On top of a drone's mast sits a puck with satellite aerial and compass, about 25 g. You design the joint between mast and puck. It must hold the compass's heading, and nothing strongly magnetic may go into it.

Datum is the puck's underside, on the mast's axis, with X pointing aft. The puck is bonded on. It has a ring of 18.2 mm inner diameter, 1.2 mm deep, and a 2 mm peg, 2 mm long, at X = -6.5. Its cable leaves 13 mm from the axis. The mast is a 4 mm carbon rod with a flat facing aft, 1.5 mm from its axis and 4 mm long, centred 5 mm below the rod's end. Hard landings put 11 N on the puck. Sun and damp; 600 a year.

Heading passes from the rod's flat to the puck's peg, so both features belong in one stiff piece. I turn it from 6061-T6, which is non-magnetic, and anodise it against damp.

An 18 mm flange, 2 mm thick, fits the puck's ring with 0.1 mm a side and gives the bond a broad face. The peg's hole is 2.1 mm; its 0.05 mm of play and the flange's 0.1 mm can add up to 0.15 mm at 6.5 mm, about 1.3° of heading. The bond fixes that error, so it can be calibrated out.

The rod enters a 4.1 mm socket, 10 mm deep. An M2.5 grub screw from the aft side, 5 mm from the socket's mouth, presses on the middle of the flat, so the rod can neither turn nor pull out. The screw must be A2 stainless, since the usual hardened steel one is strongly magnetic. The barrel is 7.5 mm across. Its 1.7 mm wall gives that screw nearly four threads and keeps weight off the mast's top. A short cone joins barrel and flange, and the whole is 14 mm high.

The model, in CadQuery:

```python
"""Mast head, drawn upside down: z = 0 is the puck's underside and Z runs down the mast; X points aft."""

import cadquery as cq

BREAK = 0.3
MAST_D = 4
MAST_SOCKET = 10
MAST_TIP_D = 7.5
MAST_HEAD_D, MAST_HEAD_T, MAST_HEAD_H = 18, 2, 14
MAST_GRUB = (2.5, 3)
MAST_GRUB_DEPTH = 5
PUCK_PEG_X = -6.5
PUCK_PEG_D = 2
PUCK_PLAY = 0.1


def half_section(points):
    """The section of a round piece, from (radius, z) points."""
    return cq.Workplane("XZ").polyline(points).close()


MAST_BORE = MAST_D + 0.1
MAST_HEAD_OUTSIDE = [(MAST_TIP_D / 2 - BREAK, MAST_HEAD_H), (MAST_TIP_D / 2, MAST_HEAD_H - BREAK), (MAST_TIP_D / 2, MAST_HEAD_T + 2), (MAST_HEAD_D / 2, MAST_HEAD_T), (MAST_HEAD_D / 2, 0)]

head = (
    half_section([(0, MAST_HEAD_H)] + MAST_HEAD_OUTSIDE + [(0, 0)])
    .revolve(360, (0, 0), (0, 1))
    .faces(">Z")
    .workplane(origin=(0, 0, MAST_HEAD_H))
    .hole(MAST_BORE, MAST_SOCKET)
)
grub = (
    cq.Workplane("YZ", origin=(0, 0, MAST_HEAD_H - MAST_GRUB_DEPTH))
    .circle(MAST_GRUB[0] / 2)
    .extrude(MAST_TIP_D)
)
peg = (
    cq.Workplane("XY", origin=(PUCK_PEG_X, 0, 0))
    .circle((PUCK_PEG_D + PUCK_PLAY) / 2)
    .extrude(MAST_HEAD_H)
)

result = head.cut(grub).cut(peg)
```
